Live parts carrying up to 470 A lie between the drone's two body plates and need a closed, dry room. Measure from the centre of the lower plate's top face, y to the rear.

The upper plate is 50 mm up, with an octagonal hatch 176 mm across flats that a sealed hood covers; a foam joint round the hatch closes to 1.4 mm. Inside are a board reaching 92 mm from the centre, on 6 mm standoffs at (±66, ±16), and a battery socket with a 70 × 28 mm flange at (0, 192). Lead grommets with 24 mm flanges sit in the plate at (±127, 16).

Motor leads enter on the four diagonals, 25 mm up, through grommets for 24 mm holes; the arms' ends stand 140 mm out there. One thin lead enters from the +x side at y = −4, and an air vent faces forward, each through 10 mm. Posts of 8 mm stand at (±60, ±224) and (±188, ±55). 200 a year.

The upper plate can serve as the lid, so the part is an open tub standing on the lower plate. It is 48.6 mm deep, which leaves the 1.4 mm for the foam.

Its plan follows what it encloses: wide round the board, with a neck 92 mm wide running back to the socket. On the diagonals the rim is 133 mm out, 7 mm clear of the arms' ends, and its flat walls there take the 24 mm grommets squarely.

I vacuum form it, since 200 a year would not repay an injection mould of this size. The grade is flame-retardant ABS because of the current inside. The wall is 2 mm, with 3° of draft, 12 mm corners and a 5 mm floor edge.

Holes of 6.2 mm fit over the standoffs and locate it. A 74 × 32 mm window clears the socket's flange by 2 mm all round, and 25 mm holes clear the grommets' flanges. Sealant closes these floor openings.

CAD program (build123d, mm):

```python
"""Bay tub."""

import math
from collections import namedtuple
from functools import cache
from build123d import *

def sin(a): return math.sin(math.radians(a))


def cos(a): return math.cos(math.radians(a))


def tan(a): return math.tan(math.radians(a))


def both(half): return [*half, *[(-x, y) for x, y in half[::-1] if x]]


def four(x, y): return [(x, y), (-x, y), (-x, -y), (x, -y)]


UP = (0, 0, 1)
DOWN = (0, 0, -1)
RIGHT = (0, -1, 0)
BASE = (Align.CENTER, Align.CENTER, Align.MIN)
PITCH = {3: 0.5, 4: 0.7, 5: 0.8, 8: 1.25, 12: 1.75}
FOAM_GAP = 1.4
Bore = namedtuple("Bore", "at way d depth thread", defaults=[0])  # thread: the tapped length, 0 in a plain hole
STUB_H = 50
CORNERS = (-45, 45, 135, 225)
GROMMETS = [(-127, 16), (127, 16)]
GROMMET_D = 18
BAY_PLAN, BAY_CORNER, BAY_WALL, BAY_H = both([(74, -114), (150, -38), (150, 38), (46, 142), (46, 216)]), 12, 2, STUB_H - FOAM_GAP  # the closed tub round the live parts
BAY_DRAFT, BAY_EDGE, BAY_WINDOW = 3, 5, (74, 32)
STUB_PORT_D, MAST_PORT_D, MAST_PORT_Y = 24, 10, -4
VENT_PORT_D = 10
SOCKET_AT = (0, 192)
STANDOFF_D = 6
BOARD_SCREWS = four(66, 16)


def drilled(bores):
    for b in bores:
        with Locations(Plane(b.at, z_dir=b.way)):
            if b.thread < b.depth:
                Cylinder((b.d - PITCH[b.d] if b.thread else b.d) / 2, b.depth, align=BASE, mode=Mode.SUBTRACT)
            if b.thread:
                Cylinder(b.d / 2, b.thread, align=BASE, mode=Mode.SUBTRACT)


def outline(corners, plane=Plane.XY, radius=0, inset=0):
    with BuildSketch(plane) as shape:
        Polygon(*corners, align=None)
        if radius:
            fillet(shape.vertices(), radius)
        if inset:
            offset(amount=-inset, kind=Kind.INTERSECTION)
    return shape.sketch


def spot(frame, x=0, y=0, z=0): return (frame * Pos(x, y, z)).position


def heading(frame, way): return spot(frame, *way) - frame.position


def bay_port(reach, y=0):
    """On the inside of the tub's wall: z into the bay, y up."""
    x = reach - BAY_WALL / cos(BAY_DRAFT) - (BAY_H - STUB_H / 2) * tan(BAY_DRAFT)
    return Plane((x, y, STUB_H / 2), x_dir=RIGHT, z_dir=(-cos(BAY_DRAFT), 0, sin(BAY_DRAFT))).location


STUB_PORTS, MAST_PORT = [Rot(0, 0, a) * bay_port(sum(BAY_PLAN[2]) * cos(45)) for a in CORNERS], bay_port(BAY_PLAN[2][0], MAST_PORT_Y)
VENT_PORT = Rot(0, 0, -90) * bay_port(-BAY_PLAN[0][1])
BAY_BORES = [*[Bore(tuple(spot(port, z=-BAY_WALL - 1)), tuple(heading(port, UP)), d, BAY_WALL + 2) for ports, d in ((STUB_PORTS, STUB_PORT_D), ([MAST_PORT], MAST_PORT_D), ([VENT_PORT], VENT_PORT_D)) for port in ports],
             *[Bore((*p, -1), UP, d, BAY_WALL + 2) for places, d in ((BOARD_SCREWS, STANDOFF_D + 0.2), (GROMMETS, GROMMET_D + 7)) for p in places]]


def bay_skin(wall):
    above = 5 * wall
    with BuildPart() as skin:
        rim = outline(BAY_PLAN, Plane.XY.offset(BAY_H + above), BAY_CORNER, wall / cos(BAY_DRAFT) - above * tan(BAY_DRAFT))
        extrude(rim, amount=above + BAY_H - wall, dir=DOWN, taper=BAY_DRAFT)
        fillet(skin.faces().sort_by(Axis.Z)[0].edges(), BAY_EDGE - wall)
    return skin.part


def bay_window():
    with BuildSketch() as window:
        with Locations(SOCKET_AT):
            RectangleRounded(*BAY_WINDOW, 5.2)
    return window.sketch


@cache
def make_bay_tub():
    """Located by the board's standoffs, with sealant round them and every other opening of its floor; its rim presses into a foam seal under the upper plate."""
    with BuildPart() as tub:
        add(bay_skin(0))
        add(bay_skin(BAY_WALL), mode=Mode.SUBTRACT)
        extrude(bay_window(), amount=BAY_WALL, dir=UP, mode=Mode.SUBTRACT)
        drilled(BAY_BORES)
    return tub.part


result = make_bay_tub()
```
